1.1 million of these a year, 55 to a motor. Stacked 27.5 mm long, they form the iron core of a three-phase servo motor's stator, with twelve coils facing a ten-pole rotor.

Everything is centred on the motor axis. The rotor is 30.0 mm across and turns at up to 3,200 rpm; we want 0.5 mm of air around it. Each pole sends 0.175 mWb. The stack is shrunk into an aluminium bore of 55 mm and must still hold at 95 °C.

Each tooth gets fourteen turns of wire, 0.91 over its enamel, over a 0.2 mm slot lining. A 1.65 mm winding needle enters through the slot mouths. End caps locate by three 1.3 mm pegs on a 25.3 radius, 120 degrees apart, each in line with a tooth. The stack is held by three welds down its outside.

Ten poles at 3,200 rpm make 267 Hz, which 0.5 mm M400-50A handles at a fair price. The volume asks for a progressive die.

The bore is 31 mm. The outside is 55.1 mm: aluminium outgrows steel by 0.047 mm on the way to 95 °C, so about half of the 0.1 mm grip remains.

Teeth are 3.9 mm wide, for 0.175 mWb/(3.9 × 27.5) = 1.6 T. Half that flux turns into the yoke, which is 2.2 mm thick behind the middle of each slot, for 1.45 T. Parallel teeth keep the iron evenly loaded and leave slots 8.2 mm deep.

Slot mouths of 2.4 mm let the needle in. Slot corners have 0.3 mm radii.

Peg holes of 1.5 mm and three round weld grooves lie on tooth centre lines, where the yoke is wider than behind the slots. A weld groove still leaves 2.2 mm there. A peg hole leaves only 1.45 mm to the slot corner on either side, and half the flux through that makes 0.0875 mWb/(1.45 × 27.5) = 2.2 T, so three of the twelve teeth saturate at the root. That neck is only about a millimetre long and should cost those teeth a few per cent of their flux at most, so the holes stay. The welds stay below the outside diameter, so the shrink fit sees clean edges.

The part in CadQuery (millimetres):

```python
"""Stator lamination."""

import math
import cadquery as cq

STATOR_D = 55
SHEET = 0.5
SHRINK_FIT = 0.1  # still tight with the housing at 95 C
WELDS, WELD_GROOVE_D = 3, 1.6  # the seams that hold the stack lie in grooves
STATOR_BORE = 31
SLOTS = 12
TOOTH_W = 3.9
TOOTH_SHOULDER = 16.3
SLOT_FLOOR = 24.5
SLOT_MOUTH = 2.4  # the winding needle is 1.65 wide; a lane of 1.95 stays free for it between finished coils
SLOT_R = 0.3
PEG_AT = 25.3
PEG_HOLE = 1.5
PEGS = 3


def tan(degrees):
    return math.tan(math.radians(degrees))


def turned(x, y, degrees):
    c, s = math.cos(math.radians(degrees)), math.sin(math.radians(degrees))
    return x * c - y * s, x * s + y * c


def slot_corners(inset=0.0, reach=14.5):
    """The slot that follows the tooth on +x, drawn in by inset, from one side of its mouth round to the other."""
    half = 180 / SLOTS
    shoulder, floor, side, mouth = TOOTH_SHOULDER + inset, SLOT_FLOOR - inset, TOOTH_W / 2 + inset, SLOT_MOUTH / 2
    lip = shoulder * tan(half) - mouth / math.cos(math.radians(half))
    near = [turned(reach, -mouth, half), (shoulder, lip), (shoulder, side), (floor, side)]
    return near + [(floor, floor * tan(half))] + [turned(x, -y, 2 * half) for x, y in reversed(near)]


def stator_slot():
    """One slot as a solid, rounded at every corner outside the bore."""
    return (
        cq.Workplane("XY")
        .polyline(slot_corners())
        .close()
        .extrude(SHEET)
        .edges("|Z")
        .filter(lambda e: e.Center().Length > STATOR_BORE / 2)
        .fillet(SLOT_R)
    )


lamination = (
    cq.Workplane("XY")
    .circle((STATOR_D + SHRINK_FIT) / 2)
    .circle(STATOR_BORE / 2)
    .polarArray(PEG_AT, 0, 360, PEGS)
    .circle(PEG_HOLE / 2)
    .extrude(SHEET)
)

slot = stator_slot()
for k in range(SLOTS):
    lamination = lamination.cut(slot.rotate((0, 0, 0), (0, 0, 1), k * 360 / SLOTS))

weld_grooves = (
    cq.Workplane("XY")
    .polarArray(STATOR_D / 2, 360 / SLOTS, 360, WELDS)
    .circle(WELD_GROOVE_D / 2)
    .extrude(SHEET)
)

result = lamination.cut(weld_grooves)
```
